The last gear of a vacuum robot's roller drive also has to be the coupling from which the owner pulls the roller. Distances run outboard from the end face of the roller's frame.

It runs in a sintered bush, bore 12, from −2 to 2. Its outer end is steadied by a 3 × 10 steel pin, fixed in the gear from 3.8, which turns in a blind hole in the cover. The driving pinion is PA6: 15 teeth, module 0.8, shifted +0.3, from 2.2 to 7.6, at 18 mm centres.

The roller's end is a 6 mm square that reaches in to 2.3. It must slide in and out by hand, at any small tilt.

Speed is 1,200 rpm, torque 0.06 N·m in normal use and 0.25 when hair jams the roller. Fine dust gets in. Volume: 100,000 a year.

Centres of 18 mm with 15 teeth leave 30 teeth for this gear, shifted −0.3. A jam puts 0.25 / 0.012 = 21 N on them, over a width of 4.6 mm. I mould it in acetal, which runs well against the PA6 pinion and slides on the bronze at 0.75 m/s with little wear.

The socket sits inside the journal, so the torque enters right where the bush carries the gear. It is 6.3 square, which gives the roller's end 0.3 mm to slide and tilt, and goes 0.7 mm deeper than the square reaches. The journal is 11.8 across, and about 1.6 mm of wall remains at the socket's corners.

Behind the socket a 2.95 bore grips the pin over 3.2 mm. With the pin in the cover, the gear is held on both sides of its teeth and can't tip when the roller is out. A ring-shaped recess on the outboard face keeps the section even, so the teeth stay round as it cools.

The part in CadQuery (millimetres):

```python
"""Roller gear."""

import math
import cadquery as cq

DRAFT = 0.6
SHIFT, BACKLASH = 0.3, 0.2  # both in modules
ROLLER_STAGES = ((0.7, 12, 44), (0.8, 15, 30))


def polar(radius, angle):
    return radius * math.cos(math.radians(angle)), radius * math.sin(math.radians(angle))


def level(z):
    return cq.Workplane("XY", origin=(0, 0, z))


def teeth(plane, module, count, shift):
    """Involute teeth of 20 degrees, the first on +x."""
    pressure, involute = math.radians(20), lambda a: math.tan(a) - a
    base = module * count / 2 * math.cos(pressure)
    root, tip = module * (count / 2 - 1.25 + shift), module * (count / 2 + 1 + shift)
    foot, step = max(base, root), 360 / count
    waist = (foot + tip) / 2

    def half(r):
        thickness = (math.pi / 2 + 2 * shift * math.tan(pressure) - BACKLASH / 2) / count
        return math.degrees(thickness + involute(pressure) - involute(math.acos(min(base / r, 1))))

    def at(r, side, k):
        return polar(r, k * step + side * half(r))

    outline = plane.moveTo(*at(root, -1, 0))
    for k in range(count):
        if k > 0:
            outline = outline.lineTo(*at(root, -1, k))
        if foot > root:
            outline = outline.lineTo(*at(foot, -1, k))
        outline = (
            outline.threePointArc(at(waist, -1, k), at(tip, -1, k))
            .lineTo(*at(tip, 1, k))
            .threePointArc(at(waist, 1, k), at(foot, 1, k))
        )
        if foot > root:
            outline = outline.lineTo(*at(root, 1, k))
    return outline.close()


gear = teeth(level(2.4), ROLLER_STAGES[1][0], ROLLER_STAGES[1][2], -SHIFT).extrude(7 - 2.4)
gear = gear.cut(level(4.6).circle(17.6 / 2).circle(10 / 2).extrude(7 - 4.6))
gear = gear.union(level(-2.2).circle(11.8 / 2).extrude(2.4 + 2.2))

# drafted square socket, widest at its mouth
socket = cq.Sketch().rect(6.3, 6.3).vertices().fillet(0.5)
gear = gear.cut(level(-2.2).placeSketch(socket).extrude(3 + 2.2, taper=DRAFT))
gear = gear.cut(level(0).circle(2.95 / 2).extrude(7))

result = gear
```
